- Holds an obstacle sensor and a floor lamp out in front of a truck's mast, with a small sheet roof above them.
- Datum: the flat front face of the mast's top frame. Lengths run forward, widths from the centreline.
- Post: rectangular tube, 30 deep and 50 wide, standing on that face and passing up through this part. It is the only fixing.
- Mast frame: flat at least 150 each side, from 1,762 to 2,008 above the floor.
- Roof: its underside is 2,040 above the floor, on four M6 standoffs 55 long, at lengths 70 and 210, 70 each side.
- Sensor: 22 mm threaded neck at length 280, 30 to the near side.
- Lamp: the same neck at length 240, 35 to the far side. Both look down.
- Load: about 3 kg, and at times a 200 N pull at the front.
- 300 a year.

A 200 N pull 305 mm out makes 61 N m, more than a flat plate welded round a 50 mm post should take. So a 4 mm sheet is folded into an inverted channel, 200 wide and 123 deep at the back. Its rear edges stand against the mast frame. The pull then becomes a push of about 0.5 kN there, and the weld isn't left to bend.

The sides rise toward the front, where the moment is smaller, and are 65 deep at their end. The top runs on as a tapered tongue and carries sensor and lamp.

A slot of 30 x 50.4 fits round the post and places the part for welding. The top is at 1,985, which puts the roof at its height on 55 mm standoffs. These screw into clinch nuts, since 4 mm is thin for M6 threads. The two devices get 22.5 holes.

Mild steel, one laser blank and two folds suit 300 a year.

CAD program (CadQuery, mm):

```python
"""Canopy bracket. The mast frame's front face lies at x = -125; forward is -x, the near side is -y, and z = 0 is the floor."""

import cadquery as cq

SIDES = (-1, 1)
PANEL_HOLE = 22.5
HOOP_X = -125
POST_D = 30
POST_W = 50
CANOPY_Z = 1985
CANOPY_HALF = 100
CANOPY_T = 4
ROOF_SPOTS = [(x, s * 70) for x in (-335, -195) for s in SIDES]
CAMERA_AT, SPOT_AT = (-405, -30), (-365, 35)
CLINCH = {4: 5.4, 5: 6.4, 6: 8.7}


def make_canopy_bracket():
    half, nose, low = CANOPY_HALF, -353, 1862

    def block(width, top, r):
        """A block along the bracket with its two upper long edges rounded."""
        return (
            cq.Workplane("XY", origin=(nose, 0, low))
            .box(HOOP_X - nose, width, top - low, centered=(False, True, False))
            .edges("|X and >Z")
            .fillet(r)
        )

    bracket = block(2 * half, CANOPY_Z, 2 * CANOPY_T).cut(
        block(2 * (half - CANOPY_T), CANOPY_Z - CANOPY_T, CANOPY_T)
    )

    flank_cut = (
        cq.Workplane("XZ", origin=(0, half, 0))
        .polyline([(nose, low), (HOOP_X - 15, low), (nose, 1920)])
        .close()
        .extrude(2 * half)
    )

    root = half - 3 * CANOPY_T
    tongue = (
        cq.Workplane("XY", origin=(0, 0, CANOPY_Z - CANOPY_T))
        .polyline([(nose, root), (-430, 65), (-430, -65), (nose, -root)])
        .close()
        .extrude(CANOPY_T)
        .edges("|Z and <X")
        .fillet(12)
    )

    return (
        bracket.cut(flank_cut)
        .union(tongue)
        .copyWorkplane(cq.Workplane("XY", origin=(0, 0, CANOPY_Z)))
        .pushPoints([(HOOP_X - POST_D / 2, 0)])
        .rect(POST_D, POST_W + 2 * 0.2)
        .cutBlind(-CANOPY_T)
        .pushPoints(ROOF_SPOTS)
        .hole(CLINCH[6], CANOPY_T)
        .pushPoints([CAMERA_AT, SPOT_AT])
        .hole(PANEL_HOLE, CANOPY_T)
    )


result = make_canopy_bracket()
```
